- Holds the equipment deck of a small research car above its chassis plate, as one of four at the corners of a 132 x 176 mm rectangle.
- Datum is the chassis plate's top face. The deck's underside lies 100.98 mm above it, and the two must stay parallel.
- Plate and deck each have a 3.4 mm hole on the post's axis. The plate is 3.04 mm thick and countersunk from below; the deck is 1.52 mm thick.
- Worst load: a 200 N push along the car at deck level, shared by the four. Lifting the laden car by its deck pulls each with about 28 N.
- Dry indoor use. The deck comes off for service.
- 400 a year.

A push at deck level bends the post as a cantilever from the plate: the 1.52 mm deck is too thin to hold its top square, so I count on no help from it. Each takes 50 N, so the moment at the foot is 50 N x 101 mm = 5.05 Nm. In a 9.525 mm bar that is 60 MPa, little for 6061-T6.

The joint is more critical than the bar. The end face bears out to a radius of 4.36 mm, so the foot's screw must hold 5.05 Nm / 4.36 mm = 1160 N to keep the post from tipping over its edge. An M3 screw tightened to 1 Nm gives about 1 Nm / (0.2 x 3 mm) = 1700 N, which is enough; a much thinner post would need more.

I turn it from bar and face it to 100.98 mm, because the four lengths keep the deck flat. Each end has an M3 thread 9 mm deep, three diameters, which suits aluminium that is unscrewed for service. The edges have 0.4 mm chamfers, and the post is anodised.

The part in OpenSCAD (millimetres):

```openscad
// Deck post.

$fn = 96;

SHEET = 1.52;
LOWER_Z = 128;
BOX_Z = 25.5;
PLATE_Z = BOX_Z;  // its top
POST_D = 9.525;
POST_L = LOWER_Z - SHEET - PLATE_Z;
TAP_DEPTH = 9;
eps = 0.01;

// A blind thread up from the origin, and its core hole three pitches deeper, ending in the drill's point.
module tapped(d, depth, pitch) {
    core = (d - pitch) / 2;
    rotate_extrude()
        polygon([
            [0, -eps], [d / 2, -eps], [d / 2, depth], [core, depth],
            [core, depth + 3 * pitch], [0, depth + 3 * pitch + 0.6 * core]
        ]);
}

r = POST_D / 2;

difference() {
    rotate_extrude()
        polygon([
            [0, 0], [r - 0.4, 0], [r, 0.4],
            [r, POST_L - 0.4], [r - 0.4, POST_L], [0, POST_L]
        ]);
    tapped(3, TAP_DEPTH, 0.5);
    translate([0, 0, POST_L])
        rotate([180, 0, 0])
            tapped(3, TAP_DEPTH, 0.5);
}
```
